A 1.2 kg servo motor hangs on this plate at the end of a linear module, in line with the screw. Positions are from the body's underside and centre line, minus being to the left as seen from the motor. The axis is 30.5 mm up. The motor has a 60 mm square flange, a pilot 50 mm across and 3 mm long, and four M5 on a 70 mm circle; its peak torque is 3.82 N m. Behind the plate, a bearing housing offers a spigot of 49.98 by 3 mm on the same axis, and M4 threads at ±41 mm, 30 mm up, and ±21 mm, 66 mm up. An M16 × 1.5 socket goes at −41 mm, 50 mm up, an M4 earth screw at 52 mm, 46 mm up, and two M3 for a hood at −36 mm, 63.5 mm up, and −57 mm, 41 mm up. The body is 135 mm wide and 76 mm high. Yearly need: 1,200.

Motor and screw must share an axis, so one 50 mm bore goes right through and takes the housing's spigot from one side and the motor's pilot from the other. Each enters 3 mm; at 8 mm thick, the plate leaves 2 mm between them. It also gives the M5, M16 and earth threads 8 mm of length.

I mill it from 6061-T6 plate. Outline, bore and holes are cut from the motor's side in one holding, then it is turned over and faced. The M4 and M3 holes are counterbored 4.3 mm deep, so the heads lie below the face. All of them lie outside the motor's flange.

The outline follows the body but starts 0.5 mm above its underside, which keeps the plate off the mounting surface. It is anodised, except for the earth screw's thread and its seat on the motor's side: these are masked, because the oxide insulates and the earth connection needs bare metal.

The part in CadQuery (millimetres):

```python
"""End plate."""

import math
import cadquery as cq

SIDES = (-1, 1)
CLEAR = {3: 3.4, 4: 4.5, 5: 5.5}
COUNTERBORE = {3: 6, 4: 8, 5: 10}
LEAD_IN = 0.5
HALF_W = 67.5
WALL_Z = 45
SHOULDER = (51, 70.5)
SHOULDER_R = 4
CROWN_Y, TOP_Z = 32, 76
LIFT = 0.5  # the plate and the motor's flange stand this far off the mounting surface
AXIS_Z = 30 + LIFT  # the motor stands in line with the screw, and its 60 flange ends LIFT above the mounting surface
PLATE_T = 8
PLATE_SINK = 4.3
PLATE_SCREWS = [(s * y, z) for s in SIDES for y, z in ((41, 30), (21, 66))]
EARTH_AT = (52, 46)
SOCKET_AT = (-41, 50)
SOCKET_THREAD = 16
PILOT_D = 50
MOTOR_PCD = 70
HOOD_EARS = [(-36, 63.5), (-57, 41)]


def diagonal(pcd, centre=AXIS_Z):
    """Four places on the diagonals of a bolt circle."""
    reach = pcd / 2 * math.cos(math.radians(45))
    return [(i * reach, centre + k * reach) for i, k in ((1, 1), (-1, 1), (-1, -1), (1, -1))]


def both_sides(far, near=None):
    """A closed outline from its +y half, and from its -y half where that differs."""
    return [*far, *[(-y, *rest) for y, *rest in reversed(near or far)]]


PLATE_CORNERS = both_sides([(HALF_W, LIFT, 0.5), (HALF_W, WALL_Z, 1), (*SHOULDER, SHOULDER_R), (CROWN_Y, TOP_Z, 1)])

plate = cq.Workplane("YZ").polyline([c[:2] for c in PLATE_CORNERS]).close().extrude(PLATE_T)
for y, z, radius in PLATE_CORNERS:
    plate = plate.edges(cq.selectors.NearestToPointSelector((PLATE_T / 2, y, z))).fillet(radius)

plate = (
    plate.faces(">X").workplane(origin=(0, 0, 0))
    .pushPoints([(0, AXIS_Z)]).hole(PILOT_D)
    .edges(cq.selectors.RadiusNthSelector(-1)).chamfer(LEAD_IN)
)

plate = (
    plate.faces(">X").workplane(origin=(0, 0, 0))
    .pushPoints(diagonal(MOTOR_PCD)).hole(5)
    .pushPoints(PLATE_SCREWS).cboreHole(CLEAR[4], COUNTERBORE[4], PLATE_SINK)
    .pushPoints([SOCKET_AT]).hole(SOCKET_THREAD)
    .pushPoints([EARTH_AT]).hole(4)
    .pushPoints(HOOD_EARS).cboreHole(CLEAR[3], COUNTERBORE[3], PLATE_SINK)
)

result = plate
```
